Twelve of these pins join an air piston to the sealing ring of a vacuum valve, through the wall between air and vacuum. With 400 valves a year, that makes 4,800. Heights are from the piston's top face, valve shut.

- Piston: 9.8 mm thick, M6 thread right through, under an 8 mm pilot bore 2.3 mm deep. Springs press on its underside.
- Wall: 12 mm bore from 1 to 12, with O-rings 11.2 x 1.8 in 14.6 mm grooves at 3.15 and 9.85. The pin enters from below.
- Ring: a lip from 17 to 20 with a 6.6 mm slot, and a 9.6 mm keyhole beside it.
- Plate above: underside at 23.

The pin travels 5.2 mm down, and 1 mm up during cleaning. Piston and ring land on separate stops, so the joint needs slight axial play. Each pin carries up to 500 N. The upper end meets Cl2, CF4 and O2 at 80 C.

The pin slides through two seals and ends in reactive gas, so it is 316L, turned, ground on the shank and passivated.

The shank is 11.7 mm across, 0.15 mm clear of the bore all round, and squeezes each O-ring by 0.35 mm. It is 16 mm long, so both seals stay on the ground surface over the whole travel: with the pin 5.2 mm down, the upper seal sits at 15.05 on it. A 1 mm taper above opens the seals as the pin is pushed in.

The taper ends in a 10.8 mm shoulder, which lifts the ring and cannot pass the keyhole. The 6 mm neck is 3.4 mm long for a 3 mm lip. That 0.4 mm of play lets piston and ring each reach their stop. The 9 mm head passes the keyhole, stays 0.5 mm under the plate and has a screwdriver slot.

A 7.97 mm pilot centres the pin. The piston's thread runs right through, so the pin goes in with thread sealant, which stops air leaking past it and keeps it from working loose. The thread relief, 4.6 mm across, is the weakest section: even if it took all 500 N, it would see 500 / 16.6 = 30 MPa.

CAD program (build123d, mm):

```python
"""Locking pin, upright as in the valve. The piston's top face, from which the brief counts, is at z = 45."""

from math import acos, atan2, cos, degrees, hypot, radians, sin
from build123d import *

DOWN = (Align.CENTER, Align.CENTER, Align.MAX)


def polar(r, angle, about=(0, 0)):
    return about[0] + r * cos(radians(angle)), about[1] + r * sin(radians(angle))


def oblong(x0, y0, x1, y1, r=0):
    return [(x0 + r, y0 + r, r), (x1 - r, y0 + r, r), (x1 - r, y1 - r, r), (x0 + r, y1 - r, r)]


STROKE = 5
SLOT_FLOOR = 57
LIP_LOW = SLOT_FLOOR + STROKE
LIP_TOP = 65
PLAY = 0.15
NECK_PLAY = 0.4  # air lands the piston on its stop, gas pressing on the plate lands the ring on its own: the pins carry no more than the springs give
PISTON_TOP = 45
PIN_D = 12
PIN_NECK = 6
PIN_HEAD = 9
PIN_TOP = 67.5
PIN_THREAD = 9.5
PILOT_D = 8
PILOT_LOW = 43
PIN_SLOT_W = 1.5
PIN_SLOT_DEEP = 1.2
PIN_R, PILOT_R = PIN_D / 2 - PLAY, PILOT_D / 2 - 0.015
PIN_FOOT = [(2.3, PISTON_TOP - PIN_THREAD), (3, PISTON_TOP - PIN_THREAD + 0.7), (3, PILOT_LOW), (PILOT_R, PILOT_LOW), (PILOT_R, PISTON_TOP)]
PIN_SHANK = [(PIN_R, PISTON_TOP), (PIN_R, LIP_LOW - 1)]
PIN_CROWN = [(PIN_R - 0.45, LIP_LOW), (PIN_HEAD / 2, LIP_LOW), (PIN_HEAD / 2, PIN_TOP - 0.6), (PIN_HEAD / 2 - 0.6, PIN_TOP)]
PIN_GROOVES = [(4.6, PILOT_LOW - 1.6, PILOT_LOW), (PIN_NECK, LIP_LOW, LIP_TOP + NECK_PLAY)]


def wrapped(plan):
    """Each circle of a plan as (centre, radius, the angle at which the outline meets it, the angle that it turns)."""
    circles = [(*c, 0)[:3] for c in plan]
    normals = [degrees(atan2(b[1] - a[1], b[0] - a[0]) - acos((a[2] - b[2]) / hypot(b[0] - a[0], b[1] - a[1])))
               for a, b in zip(circles, circles[1:] + circles[:1])]
    return [((x, y), r, start, (end - start) % 360 - 360 * (r < 0))
            for (x, y, r), start, end in zip(circles, normals[-1:] + normals, normals)]


def outline(plan):
    arcs = [[polar(r, start + turn * k / 2, centre) for k in range(3)] for centre, r, start, turn in wrapped(plan)]
    edges = []
    for arc, after in zip(arcs, arcs[1:] + arcs[:1]):
        if arc[0] != arc[2]:
            edges.append(Edge.make_three_point_arc(*arc))
        edges.append(Edge.make_line(arc[2], after[0]))
    return Face(Wire(edges))


def turned(section, mode=Mode.ADD, start=0, angle=360):
    revolve(Rot(90, start, 0) * outline(section), Axis.Z, angle, mode=mode)


def rod(side):
    turned([(0, side[0][1]), *side, (0, side[-1][1])])


def groove(section):
    turned(section, Mode.SUBTRACT)


def neck(d, low, high):
    groove(oblong(d / 2, low, d / 2 + 5, high))


with BuildPart() as pin:
    rod(PIN_FOOT + PIN_SHANK + PIN_CROWN)
    for sizes in PIN_GROOVES:
        neck(*sizes)
    with Locations((0, 0, PIN_TOP)):
        Box(PIN_D, PIN_SLOT_W, PIN_SLOT_DEEP, align=DOWN, mode=Mode.SUBTRACT)

result = pin.part
```
